This piece closes the underside of one end of a heavy drone's frame and ties the arms to it; 160 are needed a year. With x from the aircraft's middle and y from its centre line, it lies under two side beams (30 mm wide, y = ±165, ending at x = 480), cross beams at x = 280 and 615, and two arm blocks centred at (518, ±134), turned 43° outward, each with M6 threads at ±38 mm along and ±27 mm across it and two 6 mm pins between them; each block pulls on it with up to 11.6 kN. It also carries a circuit board on a 78 by 88 mm pattern about x = 550 and eight M6 posts for power bars, takes leg bolts M8 at (615, ±145), must leave the battery bay free up to x = 265, and must not hold rainwater. M6 bolts hold it to the side beams at x = 300, 398 and 466, and to the cross beams at (280, ±95) and (615, ±60); 6 mm pins at x = 349 and 440 carry the arms' pull into the side beams. An M5 screw passes through it into the middle of each arm block, and a cover below hangs on M4 screws in pressed-in nuts at (440.5, ±110) and (675, ±45).

The arm blocks decide the thickness. If two 6 mm pins take all of a block's 11.6 kN, a 3 mm plate bears 11,600 / (2 × 6 × 3) = 322 MPa at the holes, which 6061-T6 stands; 2 mm would see 483 MPa and yield.

One flat laser-cut plate does it, 440 mm long and 392 mm across at its widest. The edge follows what it carries: ±180 mm along the side beams, ±196 mm beside the arm blocks, then tapering to the nose.

The pin holes are 6 mm with no clearance, so the arms can't work loose; screw holes have normal clearance. The laser leaves the pin holes out: cut apart from their mates they would not line up, so they are drilled through plate, beams and blocks together, once the bolts are tight. The power posts get holes for pressed-in M6 nuts, because 3 mm holds too few turns of M6. The board's light M3 spacers screw straight into the plate. Two 6 mm holes on the centre line let water out.

The part in CadQuery (millimetres):

```python
"""Lower deck."""

import math
import cadquery as cq

POD_X, POD_Y = 1125, 700
ARM_ANGLE = 43  # from the body's axis
FOLD_TO_POD = 570
BEAM_W = 30
BEAM_Y = 165
FRAME_Y = BEAM_Y + BEAM_W / 2
BAY_X = 265
BULKHEAD_X = BAY_X + BEAM_W / 2
BULKHEAD_BOLT = 95
NOSE_BEAM_X = 615
NOSE_BEAM_BOLT = 60
DECK_T = 3
DECK_EDGE = [(BAY_X, FRAME_Y), (490, FRAME_Y), (520, 196), (575, 196), (632, 168), (705, 75)]
REAR_R, EDGE_R = 3, 20
SHEAR_PIN_D = 6
BEAM_PINS_X = (349, 440)
DRAIN_D, DECK_DRAINS_X = 6, (303, 492)
PAD_BOLTS_X, END_BOLT_X = (300, 398), 466
ROOT_FROM, ROOT_L = -310, 100
ROOT_U = ROOT_FROM + ROOT_L / 2
ROOT_SCREW_U, ROOT_SCREW_V = 38, 27
SHELF_SCREW, CHIN_SCREW = (440.5, 110), (675, 45)
GEAR_POST_Y = 145
BRANCH_FUSE = (30, 12, 6)
BAR_T = 5
BAR_POST_Y = 105
MINUS_BAR, PLUS_BAR = (358, 40), (386, 20)  # x and height of the insulators
BRANCH_POST = (PLUS_BAR[0] + BRANCH_FUSE[0], PLUS_BAR[1] + BAR_T)
PLUS_LUGS_Y = (36, 66)
HUB_X = 550
HUB_SCREW = (39, 44)
HUB_SCREW_D = 3
CLEAR = {3: 3.4, 4: 4.5, 5: 5.5, 6: 6.6, 8: 9}
CLINCH = {4: (5.4, 7.9, 2), 5: (6.4, 8.7, 2), 6: (8.7, 11, 4)}  # self-clinching nuts: hole, body, height
BOTH = (1, -1)
FOUR = [(a, b) for a in BOTH for b in BOTH]


def on_arm(u, v=0, side=1):
    """Where a place on an arm lies over the deck."""
    c, s = math.cos(math.radians(ARM_ANGLE)), math.sin(math.radians(ARM_ANGLE))
    along = u - FOLD_TO_POD
    return POD_X + along * c - v * s, side * (POD_Y + along * s + v * c)


def mirrored(corners):
    """The corners, and their mirror image on the way back."""
    return corners + [(x, -y) for x, y in reversed(corners)]


def pair(x, y):
    return [(x, y), (x, -y)]


def grid(x, y, about=(0, 0)):
    return [(about[0] + a * x, about[1] + b * y) for a, b in FOUR]


ROOT_SCREWS = [on_arm(ROOT_U + a * ROOT_SCREW_U, b * ROOT_SCREW_V, s) for a, b in FOUR for s in BOTH]
ROOT_PINS = pair(*on_arm(ROOT_U))
BLOCK_PINS = [on_arm(ROOT_U, b * ROOT_SCREW_V, s) for b, s in FOUR]
BEAM_PINS = [p for x in BEAM_PINS_X for p in pair(x, BEAM_Y)]
PAD_BOLTS = [p for x in PAD_BOLTS_X for p in pair(x, BEAM_Y)]
CROSS_BOLTS = pair(BULKHEAD_X, BULKHEAD_BOLT) + pair(NOSE_BEAM_X, NOSE_BEAM_BOLT)
END_BOLTS, GEAR_BOLTS = pair(END_BOLT_X, BEAM_Y), pair(NOSE_BEAM_X, GEAR_POST_Y)
BRANCH_FEET = [p for y in PLUS_LUGS_Y for p in pair(BRANCH_POST[0], y)]
BAR_FEET = pair(MINUS_BAR[0], BAR_POST_Y) + pair(PLUS_BAR[0], BAR_POST_Y) + BRANCH_FEET
LOWER_DECK_HOLES = [
    (ROOT_SCREWS + PAD_BOLTS + CROSS_BOLTS + END_BOLTS, CLEAR[6]),
    (ROOT_PINS, CLEAR[5]),
    (GEAR_BOLTS, CLEAR[8]),
    ([(x, 0) for x in DECK_DRAINS_X], DRAIN_D),
    (pair(*SHELF_SCREW) + pair(*CHIN_SCREW), CLINCH[4][0]),
    (BAR_FEET, CLINCH[6][0]),
    (BLOCK_PINS + BEAM_PINS, SHEAR_PIN_D),
    (grid(*HUB_SCREW, (HUB_X, 0)), HUB_SCREW_D),
]

deck = (
    cq.Workplane("XY")
    .polyline(mirrored(DECK_EDGE))
    .close()
    .extrude(DECK_T)
    .edges("|Z and (not <X)")
    .fillet(EDGE_R)
    .edges("|Z and <X")
    .fillet(REAR_R)
)
for spots, d in LOWER_DECK_HOLES:
    deck = deck.faces(">Z").workplane(origin=(0, 0, 0)).pushPoints(spots).hole(d)

result = deck
```
